Outer shell of a toy robot's left track pod, a rigid body that looks like a triangular track. Datum: seam with the inner shell, outward positive; points are (y rearward, z above the floor).

- Outline at the seam: arcs of 20.8 mm round (±33.5, 22.5) and (0, 62.5), joined by tangents, cut off at z 3.
- Three 2.3 × 8 screws from inside at (-41, 25), (0, 51), (25, 44), reaching 5.4 past the seam. The inner shell's sockets are 4.9 wide and 1 deep; its lip is 0.95 × 1.2.
- Tyre: 30 mm, centre (33.5, 15), from 4.1 to 10.5.
- Idler: 14 × 6 mm at (-33.5, 7), centred on the seam, on a fixed 2 × 16 pin. The pin's outer end takes up to 14 N.
- Gearbox: top face at 3.4, to be held down near (11, 25) and (-19, 38).
- Nothing further out than 19 mm.

The shell has to look like a track and hold the running gear, with no moving tread. It is black ABS, 2 mm thick, injection moulded and drawn outward from the seam. Beside the slot in its bar it is 3.7 mm thick, so the bar's face may sink a little there; a grained finish helps to hide that.

Twenty-five rounded cleats stand 0.85 mm proud round the edge; the tyre's opening cuts away a twenty-sixth, low at the rear. They run along the draw, so the mould needs no slides for them. Raised hubs and a bar make the wheels and frame on the side; the hubs reach 19 mm from the seam.

Three bosses take the screws and enter the inner shell's sockets by 1 mm. A rebate receives its lip.

The tyre's opening is 32 mm across and 11.7 deep, which leaves 0.8 to 1 mm round the tread and 1.2 beside it.

A 4.8 mm boss holds the idler's pin in a 2.05 mm seat. With 14 N on the pin, the boss sees about 12 MPa at its root. Two posts end at 3.4 and press the gearbox into place, so it needs no screws to the pod.

The model, in CadQuery:

```python
"""Left outer pod.

x and y are the brief's y and z. z points outward from the pod's middle, so the seam, the brief's datum, lies at z = 2.
"""

from math import atan2, cos, degrees, hypot, radians, sin, tan
import cadquery as cq

WALL = 2.0  # torso, head and pods
DRAFT, LEAST_DRAFT = 1.0, 0.5
FIT = 0.1
LIP, LIP_HEIGHT = 0.95, 1.2  # lapped seams
REACH = 60  # past the side of any shell
PILOT_D, CLEAR_D, BOSS_D = 1.9, 2.6, 4.8
BOSS_ENTRY = 1.0
POD_SEAM, POD_FLOOR = 2, 3
HUBS = [(-33.5, 22.5), (33.5, 22.5), (0, 62.5)]
TREAD_R, TREAD_W, TREAD_EDGE = 20.8, 16.3, 1.2
PLATE_W, PLATE_RIM = 15.8, 2.4
HUB_R, HUB_W, HUB_EDGE = 21, 18.6, 3
DISC_R, DISC_W, DISC_EDGE = 13.2, 21, 1.2
BAR_Z, BAR_H, BAR_W = 20.5, 19, 20.2
BAR_SLOT, BAR_SLOT_W = (40, 10), 18.2
CLEATS, CLEAT_PITCH, CLEAT_R, CLEAT_H, CLEAT_W = 13, 8, 1.4, 0.85, 11.5
POD_SCREWS = [(-41, 25), (0, 51), (25, 44)]
WHEEL_AT = (33.5, 15)
TYRE_D = 30
WHEEL_W = 6.4
TYRE_ROOM = 1.2
TYRE_SLOT = (20.8, 56, 7.5)  # from y to y, and height
IDLER_AT, IDLER_D, IDLER_W = (-33.5, 7), 14, 6
PIN_D = 2
PIN_L = 16
PIN_SEAT = 2.05
GEARBOX_W, GEARBOX_SLOPE = -4.3, 24  # its place in the pod
MODULE = 0.5
SMALL_TEETH, LARGE_TEETH = 10, 30  # second and third stage
LAST_TEETH, OUTPUT_TEETH = 12, 30
THIRD_AT = MODULE * (LAST_TEETH + OUTPUT_TEETH) / 2
SECOND_AT = THIRD_AT + MODULE * (SMALL_TEETH + LARGE_TEETH) / 2
CROWN_AT = SECOND_AT + MODULE * (SMALL_TEETH + LARGE_TEETH) / 2
WHEEL_Z = 10.4
COVER_DEPTH = 9.7
CRADLES = (14, 57)  # pod ribs and posts that hold the gearbox


def slope(angle):
    return tan(radians(angle))


def turned(profile, at):
    """An outline of (radius, height) revolved about the vertical through a point."""
    return cq.Workplane("XZ").polyline(profile).close().revolve(360, (0, 0), (0, 1)).translate(at)


def post(at, d, length, draft=LEAST_DRAFT):
    """A round post, d across at its foot; it narrows upward, or widens if the draft is negative."""
    return turned([(0, 0), (d / 2, 0), (d / 2 - length * slope(draft), length), (0, length)], at)


def block(at, size, length, draft=LEAST_DRAFT):
    """A rib, lug or pocket: a rectangle raised from a point; it narrows, or widens if the draft is negative."""
    width, height = (side - 2 * length * slope(draft) for side in size)
    return cq.Workplane("XY", origin=at).rect(*size).workplane(offset=length).rect(width, height).loft(ruled=True)


def boss(at, length=REACH):
    return post(at, BOSS_D, length, -LEAST_DRAFT)


def seat_hole(at, depth, d, draft=0):
    """A cored hole with a lead-in."""
    return turned([(0, 0), (d / 2 + 0.3, 0), (d / 2, 0.4), (d / 2 - depth * slope(draft), depth), (0, depth)], at)


def pilot(at, depth):
    """The hole that a tapping screw cuts its thread in."""
    return seat_hole(at, depth, PILOT_D, LEAST_DRAFT)


def tread_outline(inset=0):
    return cq.Workplane("XY").polyline(HUBS).close().offset2D(TREAD_R - inset, "arc")


def above_floor(body, inset, draft=0):
    """A body without what lies below the pod's floor."""
    floor, lean = POD_FLOOR + inset, REACH * slope(draft)
    below = (
        cq.Workplane("YZ", origin=(-REACH, 0, 0))
        .polyline([(floor - lean, -REACH), (floor + lean, REACH), (-REACH, REACH), (-REACH, -REACH)])
        .close()
        .extrude(2 * REACH)
    )
    return body.cut(below)


def rounded_post(at, d, length, edge, draft=DRAFT):
    return post(at, d, length, draft).faces(">Z").edges().fillet(edge)


def cleat_places():
    """The point of each cleat, at an even pitch from the top round both ends."""
    (end_y, end_z), (_, top_z) = HUBS[1:]
    run_y, run_z = end_y, end_z - top_z
    run = hypot(run_y, run_z)
    arc, places = TREAD_R * atan2(-run_z, run_y), []
    for k in range(CLEATS):
        along = (k + 0.5) * CLEAT_PITCH
        straight = min(max(along - arc, 0), run)
        angle = radians(90 - degrees((along - straight) / TREAD_R))
        r = TREAD_R + CLEAT_H - CLEAT_R
        y = run_y / run * straight + r * cos(angle)
        z = top_z + run_z / run * straight + r * sin(angle)
        places += [(y, z), (-y, z)]
    return places


def pod_body(inset=0):
    """The outer half, drawn upward from the seam; with an inset, the room inside it."""
    rise = lambda width: width - POD_SEAM - inset
    body = tread_outline(inset).extrude(rise(PLATE_W if inset else TREAD_W), taper=DRAFT)
    if not inset:
        body = body.faces(">Z").edges().fillet(TREAD_EDGE)
        body = body.cut(tread_outline(PLATE_RIM).extrude(WALL).translate((0, 0, rise(PLATE_W))))
    foot = rise(PLATE_W) - 1
    for hub in HUBS:
        hub_r = TREAD_R - inset - 0.3 if inset else HUB_R
        body = body.union(rounded_post((*hub, 0), 2 * hub_r, rise(HUB_W), HUB_EDGE - inset))
        body = body.union(rounded_post((*hub, foot), 2 * (DISC_R - inset), DISC_W - PLATE_W + 1, DISC_EDGE, 3))
    top = BAR_SLOT_W + 0.3 if inset else BAR_W
    body = body.union(block((0, BAR_Z, foot), (2 * HUBS[1][0], BAR_H + 0.6 - 2 * inset), top - PLATE_W + 1, 3))
    if not inset:
        body = body.cut(block((0, BAR_Z, rise(BAR_SLOT_W)), BAR_SLOT, WALL + 1, -3))
    return above_floor(body, inset, DRAFT).translate((0, 0, POD_SEAM))


def pod_skin():
    """The outside of the half with its cleats."""
    cleat = rounded_post((0, 0, 0), 2 * CLEAT_R, CLEAT_W - POD_SEAM, CLEAT_R - 0.3, LEAST_DRAFT)
    skin = pod_body()
    for y, z in cleat_places():
        skin = skin.union(cleat.translate((y, z, POD_SEAM)))
    return skin


def pod_openings():
    """Where the idler and the tyre come through the floor."""
    depth = GEARBOX_W + WHEEL_Z + WHEEL_W + TYRE_ROOM - POD_SEAM
    idler = (IDLER_AT[0], POD_FLOOR, POD_SEAM - LIP_HEIGHT)
    start, end, height = TYRE_SLOT
    return [
        block(idler, (IDLER_D + 1, IDLER_D / 2), LIP_HEIGHT + IDLER_W / 2 + 0.5, DRAFT),
        block(((start + end) / 2, POD_FLOOR, POD_SEAM), (end - start, 2 * height), depth, DRAFT),
        post((*WHEEL_AT, POD_SEAM), TYRE_D + 2, depth, DRAFT),
    ]


def make_left_outer_pod():
    room, clip = pod_body(WALL), pod_body(WALL / 2)
    inset = WALL - LIP - FIT / 2
    lap = above_floor(tread_outline(inset).extrude(LIP_HEIGHT + FIT), inset).translate((0, 0, POD_SEAM))
    shell = pod_skin().cut(room).cut(lap)
    for opening in pod_openings():
        shell = shell.cut(opening)

    # A boss for the idler's pin, and the screw bosses
    bearing = (*IDLER_AT, POD_SEAM + IDLER_W / 2 + 0.5)
    for at in [bearing, *((*screw, POD_SEAM) for screw in POD_SCREWS)]:
        shell = shell.union(boss(at).intersect(clip))
    for screw in POD_SCREWS:
        shell = shell.union(post((*screw, POD_SEAM), BOSS_D, -BOSS_ENTRY, -LEAST_DRAFT))

    # Posts that hold the gearbox down in its cradle
    angle = radians(180 - GEARBOX_SLOPE)
    holders = [
        (WHEEL_AT[0] + x * cos(angle), WHEEL_AT[1] + x * sin(angle), GEARBOX_W + COVER_DEPTH)
        for x in (CROWN_AT - 6, CRADLES[1])
    ]
    for at in holders:
        shell = shell.union(boss(at).intersect(clip))
    for at in holders:
        shell = shell.cut(post(at, CLEAR_D, REACH / 2).intersect(room))

    # The seat for the idler's pin; a thinner core runs on past the pin's end
    shell = shell.cut(seat_hole(bearing, (PIN_L - IDLER_W) / 2 - 0.5 + FIT, PIN_SEAT))
    shell = shell.cut(post(bearing, PIN_D - 0.4, REACH / 2).intersect(room))

    # Pilots, cored down to the floor of the room that their bosses stand in
    for screw in POD_SCREWS:
        at = (*screw, POD_SEAM - BOSS_ENTRY)
        shell = shell.cut(pilot(at, BOSS_ENTRY + WALL))
        shell = shell.cut(pilot(at, REACH / 2).intersect(room))
    return shell


result = make_left_outer_pod()
```
